A folding deck for four standing riders needs a side member at each edge. It carries the deck from a hinge, with no legs or chains.

Datum: the hinge axis with the deck down, x to the rear, z up.
- The hinge bush is 39.8 mm in diameter.
- Ahead of it stands an armour plate from x = −60 to −52. Its lower edge, at z = 42, can take an upward push.
- The deck plate's top is at z = 22 and ends at x = 890. Cross tubes, 40 mm square, lie under its 5 mm plate.
- A 20 mm spring post goes at (405, −5).
- When folded up 91.9°, a 12 mm catch pin enters at (302, −2).
- Keep above z = −70 for ground clearance.

Each member carries 2,360 N, at worst 800 mm behind the hinge. Outdoor use; 24 a year.

Without legs, the member has to be a lever: the hinge pushes it up, and the armour plate's edge holds its heel down. The heel reaches to x = −66 and bears about 56 mm ahead of the hinge. The moment is 2,360 N × 0.8 m = 1.9 kN m, so the heel presses with 34 kN on 8 mm of edge. That asks for a thick bar: 20 mm gives 210 MPa there.

It is laser-cut S355, deepest where the moment is greatest. At the hinge it is 78 mm deep round a 40 mm hole, and it tapers to 45 mm from x = 500 to the end. Along the whole bar the stress is at most about 125 MPa, also through the post and catch holes.

The 45 mm depth covers the deck plate and the cross tubes exactly, so both weld to its side. The catch hole is 14 mm for the 12 mm pin, so it engages without careful aiming.

The part in FreeCAD (millimetres):

```python
"""Deck bar. Its heel reaches under the armour plate (SHIELD below), and bears on it when the deck is down. Folded, it is held by the catch pin.
It is drawn at its x and z on the vehicle, but centred on y = 0: the hinge axis, the brief's datum, lies at x = 1800, z = 408."""

import math
import FreeCAD as App
import Part
from FreeCAD import Vector

PIVOT_PLAY = 0.2
CATCH_OUT = 44
SHIELD_X = 1740
SHIELD_T = 8
SHIELD_Z = (450, 1670)
STEP_Z = 430
STEP_X = (1770, 2690)
STEP_T = 5
STEP_TUBE = 40
STEP_BAR_T = 20
STEP_PIVOT = (1800, 408)
STEP_BUSH_D = 40
DECK_SPRING_PINS = [(405, -5), (55, -75)]
SPRING_POST_D = 20
DECK_FOLD = 91.9
DECK_CATCH_Z = 710
DECK_CATCH_HOLE = 14


def rounded(corners):
    """A closed outline through corners (u, v), or (u, v, radius) where the corner is rounded."""
    runs = []
    for before, here, after in zip([corners[-1], *corners[:-1]], corners, [*corners[1:], corners[0]]):
        at = Vector(here[0], 0, here[1])
        back, on = ((Vector(p[0], 0, p[1]) - at).normalize() for p in (before, after))
        radius, half = (*here, 0)[2], back.getAngle(on) / 2
        cut = radius / math.tan(half)
        runs.append((at + back * cut, at + (back + on).normalize() * (radius / math.sin(half) - radius), at + on * cut))
    edges = []
    for (start, middle, end), (following, _, _) in zip(runs, [*runs[1:], runs[0]]):
        if (end - start).Length > 1e-6:
            edges.append(Part.Arc(start, middle, end).toShape())
        if (following - end).Length > 1e-6:
            edges.append(Part.LineSegment(end, following).toShape())
    return Part.Face(Part.Wire(edges))


def rim(wheel, angle):
    return (wheel[0] + wheel[2] * math.cos(angle), wheel[1] + wheel[2] * math.sin(angle))


def hole(d, centre):
    return Part.makeCylinder(d / 2, STEP_BAR_T, Vector(centre[0], -STEP_BAR_T / 2, centre[1]), Vector(0, 1, 0))


SHIELD_BACK = SHIELD_X + SHIELD_T
DECK_PINS = [(STEP_PIVOT[0] + u, STEP_PIVOT[1] + w) for u, w in DECK_SPRING_PINS]

x, z = STEP_PIVOT
low, up = STEP_Z - STEP_T - STEP_TUBE, (SHIELD_BACK + CATCH_OUT - x, DECK_CATCH_Z - z)
profile = rounded([(SHIELD_X - 6, SHIELD_Z[0]), (SHIELD_X - 6, low, 20), (x + 60, low - 25, 100), (x + 500, low), (STEP_X[1], low, 5), (STEP_X[1], STEP_Z, 5), (x + 110, STEP_Z, 100), (x + 30, SHIELD_Z[0], 60)])
profile.translate(Vector(0, -STEP_BAR_T / 2, 0))
bar = profile.extrude(Vector(0, STEP_BAR_T, 0))
bar = bar.cut([
    hole(STEP_BUSH_D, STEP_PIVOT),
    hole(SPRING_POST_D + PIVOT_PLAY, DECK_PINS[0]),
    hole(DECK_CATCH_HOLE, rim((x, z, math.hypot(*up)), math.atan2(up[1], up[0]) - math.radians(DECK_FOLD))),
])

result = bar
Part.show(result)
```
